- This is the last piece of a 5 kg robot arm: grippers bolt to it, and it houses a small circuit board.
- Tool side: ISO 9409-1-50-4-M6, with a 63 mm spigot, a 31.5 mm recess, four M6 threads on a 50 mm circle and a 6 mm pin hole.
- Arm side: a ring with a 68.9 mm spigot, 2.7 mm long, whose flat end is the datum, and twelve M2.5 countersunk screws on a 61 mm circle, the first at 15°. They reach 5 mm into this part.
- Board: 51 mm across, 1.6 mm thick, two M2 screws on a 45 mm circle at 90° and 270°. It needs 12 mm above it and 3 mm below for solder tails.
- Gripper socket at 0°, pointing outward, 6.5 mm from the datum: M8 x 1 thread 8 mm long, 11 mm collar.
- Load: 34 N m twist; 5 kg centred 50 mm beyond the tool face.
- Indoors, IP54. 1,500 a year.

Nearly every face is round and the tool side needs close fits, so the body is turned from 6061-T6, drilled and tapped from both ends and the side, then powder coated, with the threads, the pin hole and all faces that meet the ring, the gripper or the socket masked: the ring's spigot has only 0.05 mm of room all round, less than the coat's thickness. At 1,500 a year that avoids a casting tool.

From the arm side, a 52 mm room goes 15.5 mm deep to a ledge for the board, which leaves 13.9 mm above it. Inside the ledge a 40 mm well, 3.5 mm deep, clears the solder tails. The ledge also keeps metal over the M6 holes: their threads are 8 mm deep, the drill runs to 11 mm, and 4 mm remains.

The wall at the socket is 9 mm thick from room to seat, enough for the 8 mm thread. A 12 mm spot face lets the collar sit flat on the round side.

Twelve M2.5 threads, 6.5 mm deep, hold the body to the ring. At a friction of 0.15, 34 N m asks 0.62 kN of each screw, about half of what it can clamp.

The model, in CadQuery:

```python
"""Tool body. z points to the arm: the datum lies at z = -63.5, the tool face at z = -94."""

from math import hypot
import cadquery as cq

TOOL_OFFSET = 94
PITCH = {2: 0.4, 2.5: 0.45, 3: 0.5, 4: 0.7, 5: 0.8, 6: 1, 8: 1.25}
LEAD_IN = 0.5
TOOL_SEAM, TOOL_JOINT, TOOL_SHOULDER = -61, -63.5, -86.5
TOOL_TOP_R = 36.5
TOOL_LOW_R = 35.5
TOOL_SPIGOT_R = 34.5
TOOL_ROOM_R, TOOL_LEDGE, TOOL_LEDGE_R, TOOL_FLOOR = 26, -79, 20, -82.5
TOOL_SCREW_R = 30.5
TOOL_SCREW_N = 12
TOOL_SCREW_M = 2.5
TOOL_THREAD = 6.5
TOOL_BOARD_CIRCLE = 22.5
TOOL_BOARD_M = 2
TOOL_BOARD_THREAD = 5
TOOL_SOCKET_Z, TOOL_SOCKET_SEAT, TOOL_SOCKET_THREAD, TOOL_SOCKET_COLLAR_D = -70, 35, 8, 11
# ISO 9409-1-50-4-M6
ISO9409_R, ISO9409_CIRCLE = 31.5, 25
ISO9409_M, ISO9409_THREAD = 6, 8
ISO9409_PIN_D, ISO9409_PIN_DEPTH = 6, 6
ISO9409_RECESS_R, ISO9409_RECESS = 15.75, 6


def chamfered(corners):
    """Corners (r, z) or (r, z, chamfer) as plain points."""
    points = []
    for k, (r, z, *edge) in enumerate(corners):
        for r1, z1, *_ in (corners[k - 1], corners[(k + 1) % len(corners)]) if edge else ():
            share = edge[0] / hypot(r1 - r, z1 - z)
            points.append((r + (r1 - r) * share, z + (z1 - z) * share))
        points += [] if edge else [(r, z)]
    return points


def drill(places, d, depth):
    return places.circle(d / 2).extrude(-depth)


def tap(places, m, depth):
    """Blind threads, drilled three pitches deeper."""
    return drill(places, m, depth).union(drill(places, m - PITCH[m], depth + 3 * PITCH[m]))


def tool_body_section():
    face = -TOOL_OFFSET
    return [
        (0, face + ISO9409_RECESS),
        (ISO9409_RECESS_R, face + ISO9409_RECESS),
        (ISO9409_RECESS_R, face, LEAD_IN),
        (ISO9409_R, face, 1),
        (ISO9409_R, TOOL_SHOULDER),
        (TOOL_LOW_R, TOOL_SHOULDER, 2),
        (TOOL_TOP_R, TOOL_SEAM, 0.3),
        (TOOL_SPIGOT_R, TOOL_SEAM, 0.3),
        (TOOL_SPIGOT_R, TOOL_JOINT),
        (TOOL_ROOM_R, TOOL_JOINT, LEAD_IN),
        (TOOL_ROOM_R, TOOL_LEDGE),
        (TOOL_LEDGE_R, TOOL_LEDGE),
        (TOOL_LEDGE_R, TOOL_FLOOR),
        (0, TOOL_FLOOR),
    ]


tool_face = cq.Plane(origin=(0, 0, -TOOL_OFFSET), xDir=(1, 0, 0), normal=(0, 0, -1))
flange_screws = cq.Workplane(tool_face).polarArray(ISO9409_CIRCLE, 45, 360, 4)
flange_pin = cq.Workplane(tool_face).pushPoints([(ISO9409_CIRCLE, 0)])
tool_screws = cq.Workplane("XY", origin=(0, 0, TOOL_JOINT)).polarArray(
    TOOL_SCREW_R, 180 / TOOL_SCREW_N, 360, TOOL_SCREW_N
)
board_screws = cq.Workplane("XY", origin=(0, 0, TOOL_LEDGE)).polarArray(TOOL_BOARD_CIRCLE, 90, 360, 2)
socket_seat = cq.Workplane("YZ", origin=(TOOL_SOCKET_SEAT, 0, TOOL_SOCKET_Z))
socket_collar = cq.Workplane("YZ", origin=(TOOL_SOCKET_SEAT + 3, 0, TOOL_SOCKET_Z))

result = (
    cq.Workplane("XZ")
    .polyline(chamfered(tool_body_section()))
    .close()
    .revolve(360, (0, 0, 0), (0, 1, 0))
    .cut(tap(flange_screws, ISO9409_M, ISO9409_THREAD))
    .cut(drill(flange_pin, ISO9409_PIN_D, ISO9409_PIN_DEPTH))
    .cut(tap(tool_screws, TOOL_SCREW_M, TOOL_THREAD))
    .cut(tap(board_screws, TOOL_BOARD_M, TOOL_BOARD_THREAD))
    .cut(drill(socket_seat, TOOL_SOCKET_THREAD, TOOL_SOCKET_SEAT - TOOL_LEDGE_R))
    .cut(drill(socket_collar, TOOL_SOCKET_COLLAR_D + 1, 3))
)
```
